- Seats the rear ball bearing of a saw motor's armature in its plastic housing.
- Bearing: 22 mm outside, 7 mm wide. Datum: its front face, toward the motor.
- Housing pocket: 25 mm across, with its floor 10.5 mm behind the datum. A lead-in opens to 27 mm over the 2 mm ahead of the datum.
- The bearing is already on the shaft when the housing is slid over it, blind, from behind. This part must travel on the bearing.
- It must take up the armature's end float and keep it pressed forward.
- Gear forces: about 9 N sideways here, and 24 N pulling the shaft forward, away from the pocket's floor.
- 26,700 rpm; warm air with brush dust, some bearing grease.
- It should also insulate and quieten.
- 30,000 a year.

With only 9 N sideways, the seat can be soft, and rubber does the whole list in one piece, except the insulating. NBR stands up to the grease, but it is a poor electrical insulator, above all when filled with carbon black. The cup must not be counted as insulation: the armature's insulated shaft and the plastic housing do that.

The gap between bearing and pocket is 1.5 mm. The wall is 1.7 mm, so it is squeezed by 0.2 mm and grips both. The bore is 21.8 mm, a light stretch over the bearing. A lip at the mouth reaches 0.5 mm in over the bearing's front edge, so the cup stays on while the housing comes over it.

Behind the bearing the cup runs on to 11.3 mm from the datum, 0.8 mm more than the pocket's depth. That squeeze presses the armature forward. The end tapers from 25.2 to 22 mm outside, which finds the pocket blind and makes the end softer than a full disc.

It is compression moulded, parted at the mouth; the rubber stretches off the core past the lip.

The part in OpenSCAD (millimetres):

```openscad
// Bearing cup. Rubber seat, pulled over the armature's rear bearing. Its tapered end leads it into the pocket, and is squeezed to take up the end float.

$fn = 96;

REAR = [8, 22, 7];
CUP_D = 25;
CUP_H = 10.5;

bore = REAR[1] - 0.2;
outside = CUP_D + 0.2;
end = CUP_H + 0.8;

// A solid of revolution about z, from [diameter, z] corners.
module turned(profile) {
    rotate_extrude()
        polygon([for (p = profile) [p[0] / 2, p[1]]]);
}

turned([
    [bore, 0],
    [bore - 1, 0],
    [bore, -1.5],
    [outside, -1.5],
    [outside, REAR[2] + 1],
    [22, end],
    [20, end],
    [18, REAR[2]],
    [bore, REAR[2]]
]);
```
